- Carries one motor of a quadcopter. The four corners mirror each other about both centre lines.
- Datum: body centre; the corner described is at +x, +y, in mm.
- Motor axis at (90, 70). The motor has four M3 threads on a 16 circle, at 45° to the line from (20, 25); three are enough. A 5.7 screw head at its centre dips 0.25 below its seat. The rotating bell is 28.5 across.
- Two plates clamp the root out to about x = 24.5, with M3 screws at (20, 25) and (18, 0). The second screw is shared with the neighbouring arm, which begins at y = 0.
- A key plate, as thick as the arm, has a socket from y = 17.45 to 21.05, open toward +x, with its floor at x = 6.55. Beyond y = 21.05 the key plate reaches x = 9.95.
- Keep clear of a 5.7 screw head at (10, 10).
- Thrust 16 N upward. Crashes are frequent, and spares should be simple to stock.
- 8,000 a year.

One spare should fit every corner. The arm is therefore flat, with straight holes only, and can be turned or flipped over.

It is routed from 6 mm carbon-epoxy sheet, listed as phenolic laminate. Just outside the root fillet it is 10.6 wide and 74 from the motor: 16 × 74 / (10.6 × 36 / 6) = 19 MPa. It tapers to about 8 toward the motor, where the moment is small.

A tongue fills the key plate's socket with 0.05 play. The root has a 3.1 hole at one screw and half a hole at the shared one.

Three motor holes are drilled. The fourth would break through the edge of the neck. A 7 mm bore clears the central screw head.

Two lobes reach about 20 from the motor axis, 6 beyond the bell, and shield it from edge-on knocks at about 45° to the arm. A flat wall met end-on is held only about 1 off the bell. Between the lobes the arm ends 9 from the axis, 5 inside the bell, so a branch or slim post from straight ahead can still strike it.

The part in build123d (millimetres):

```python
"""Arm. The rear +x arm; turned or flipped over, it serves at all four corners."""

import math
from build123d import *

MOTOR_X, MOTOR_Y = 90, 70
POST_X = 20
POST_Y = 25
ARM_T = 6
ARM_ANGLE = math.degrees(math.atan2(MOTOR_Y - POST_Y, MOTOR_X - POST_X))
SEAM_X = 18
SEAMS = [(SEAM_X, 0), (-SEAM_X, 0)]
M3_CLEAR = 3.2
M3_CLOSE = 3.1
KEY_CORNERS = [(10, 25, 0.5), (10, 21, 1.6), (6.6, 21, 1.7), (6.6, 17.5, 1.7)]
ARM_TIP = [(-16.5, -4.1, 0), (-10, -4.1, 8), (20, -20, 3.1), (8.9, 0, 1.7), (20, 20, 3.1), (-1, 8.4, 1.7), (-7.2, 13.4, 4.5), (-12.6, 8.6, 4.5), (-12.3, 4.1, 1.7), (-16.5, 4.1, 0)]
SEAM_GAP = 0.1
ARM_ROOT = KEY_CORNERS + [(15.5, KEY_CORNERS[-1][1], 4), (15.5, 6, 4), (13.5, 3, 2), (13.5, SEAM_GAP / 2, 0), (25.8, SEAM_GAP / 2, 0), (27.2, 23, 9)]
MOTOR_PCD, ARM_BORE = 16, 7  # FPV motor pattern, M3 on a 16 circle
MOTOR_SCREW_ANGLES = (-45, 45, 135)


def rounded(corners, grow=0):
    """A face through corners (x, y, radius), standing off from them by grow."""
    if sum(a[0] * b[1] - b[0] * a[1] for a, b in zip(corners, corners[1:] + corners[:1])) < 0:
        corners = corners[::-1]
    points, radii = [], []
    for before, corner, after in zip(corners[-1:] + corners, corners, corners[1:] + corners[:1]):
        here = Vector(corner[:2])
        a, b = (here - Vector(before[:2])).normalized(), (Vector(after[:2]) - here).normalized()
        points.append(here + Vector(a.Y + b.Y, -a.X - b.X) * (grow / (1 + a.dot(b))))
        radii.append(corner[2] and corner[2] + (grow if a.cross(b).Z > 0 else -grow))
    with BuildSketch() as sketch:
        with BuildLine():
            FilletPolyline(points, radius=radii, close=True)
        make_face()
    return sketch.sketch.face()


def polar(radius, angle):
    return radius * math.cos(math.radians(angle)), radius * math.sin(math.radians(angle))


def on_arm(x, y):
    """A point about the rear +x motor, x along its arm, in the frame's coordinates."""
    c, s = polar(1, ARM_ANGLE)
    return MOTOR_X + x * c - y * s, MOTOR_Y + x * s + y * c


MOTOR_SCREWS = [polar(MOTOR_PCD / 2, a) for a in MOTOR_SCREW_ANGLES]
ARM_OUTLINE = ARM_ROOT + [(*on_arm(x, y), r) for x, y, r in ARM_TIP[1:-1]]

with BuildPart() as arm:
    extrude(rounded(ARM_OUTLINE), ARM_T)
    with Locations(on_arm(0, 0)):
        Hole(ARM_BORE / 2)
    with Locations([on_arm(*p) for p in MOTOR_SCREWS]):
        Hole(M3_CLEAR / 2)
    with Locations((POST_X, POST_Y), SEAMS[0]):
        Hole(M3_CLOSE / 2)

result = arm.part
```
